Clamps are stored under a mobile welding table, on a deck carried by the base frame. Positions are from the table's centre, x lengthwise.
- Support: two rails along y at x ±454.8 and a stretcher along x at y 0. All are 63.5 mm wide, with flat tops at one level.
- Legs: 63.5 mm square, centred at x ±454.8, y ±279.4. Keep within their outer faces.
- Over the rails, screw ends reach in to y ±221.
- Six M5 screws come up through the tubes at (±454.8, ±158.8) and (±203.2, 0). They stand 2.8 mm above the tubes, and nothing may project from the deck.
- Load: 500 N, possibly all along one long edge.
- The shelf gets spatter and grinding grit.
- 400 a year.

The frame already supports the middle and both ends, so a single folded sheet is enough. It is 3.42 mm S235, laser-cut, folded, tapped and powder-coated.

The deck is 826 x 580 mm and stops 10 mm short of the legs. A tongue 416 mm wide runs on at each end to lie on the rails, 13 mm clear of the screw ends.

The worst load is 500 N along one long edge. If only the stretcher held the deck, the section through the slots would carry 500 N x 247 mm. On about 1,500 mm³, leaving out the tongues, that is 82 MPa. The long edges are folded down 50.8 mm to stiffen them.

Six M5 threads are cut in the deck itself. The screws end 0.6 mm below its surface, so clamps slide over them. Twelve slots, 152.4 x 9.5 mm, run across the deck.

The model, in build123d:

```python
"""Shelf."""

from build123d import *

PLATE = 9.53
SHELF_T = 3.42
SIDES = (-1, 1)
CORNERS = [(sx, sy) for sx in SIDES for sy in SIDES]
LENGTH = 1219.2
PITCH = 50.8
CELL_X = 6 * PITCH
MOUNT_L = CELL_X - 1.5 * PLATE
MOUNT_X = LENGTH / 2 - PLATE - MOUNT_L / 2
LEG_X = MOUNT_X
SHELF_L, SHELF_W, SHELF_LIP, TONGUE_L, TONGUE_W, SHELF_R = 826, 580, 50.8, 972, 416, 6
SHELF_SLOT, SHELF_SLOT_PITCH = (152.4, 9.5), (152.4, 228.6)
SHELF_HOLE, SHELF_HOLE_X, SHELF_HOLE_Y = 5, 203.2, 158.8  # tapped M5
SHELF_TAPS = [(sx * LEG_X, sy * SHELF_HOLE_Y) for sx, sy in CORNERS] + [(s * SHELF_HOLE_X, 0) for s in SIDES]
RISING, CUT = (Align.CENTER, Align.MIN), Mode.SUBTRACT


def make_channel(cheek, web, width, t, r, span, z, up, both=True):
    """A folded U or L. The web's outer face lies at z; the cheeks rise (up = 1) or hang (-1) from bends of outside radius r."""
    with BuildPart() as channel:
        with BuildSketch(Plane.YZ.offset(span[0])):
            with Locations((width / 2 - r, z + up * r)):
                Circle(r)
                Circle(r - t, mode=CUT)
            with Locations((width / 2 - r / 2, z + up * r / 2)):
                Rectangle(r, r, mode=Mode.INTERSECT)
        extrude(amount=span[1] - span[0])
        with BuildSketch(Plane.XZ.offset(-width / 2)):
            add(cheek)
        extrude(amount=t)
        if both:
            mirror(about=Plane.XZ)
        with BuildSketch(Plane.XY.offset(z)):
            add(web)
        extrude(amount=up * t)
    return channel.part


def shelf_fold():
    with BuildSketch() as lip:
        with Locations((0, -SHELF_LIP)):
            Rectangle(SHELF_L, SHELF_LIP - 2 * SHELF_T, align=RISING)
        fillet(lip.vertices().group_by(Axis.Y)[0], SHELF_R)
    with BuildSketch() as deck:
        Rectangle(SHELF_L, SHELF_W - 4 * SHELF_T)
        RectangleRounded(TONGUE_L, TONGUE_W, SHELF_R)  # its ends lie on the rails, between the legs
        with GridLocations(*SHELF_SLOT_PITCH, 6, 2):
            SlotOverall(*SHELF_SLOT, rotation=90, mode=CUT)
    return lip.sketch, deck.sketch, SHELF_W, SHELF_T, 2 * SHELF_T, (-SHELF_L / 2, SHELF_L / 2), 0, -1


with BuildPart() as shelf:
    add(make_channel(*shelf_fold()))
    with Locations(*SHELF_TAPS):
        Hole(SHELF_HOLE / 2)

result = shelf.part
```
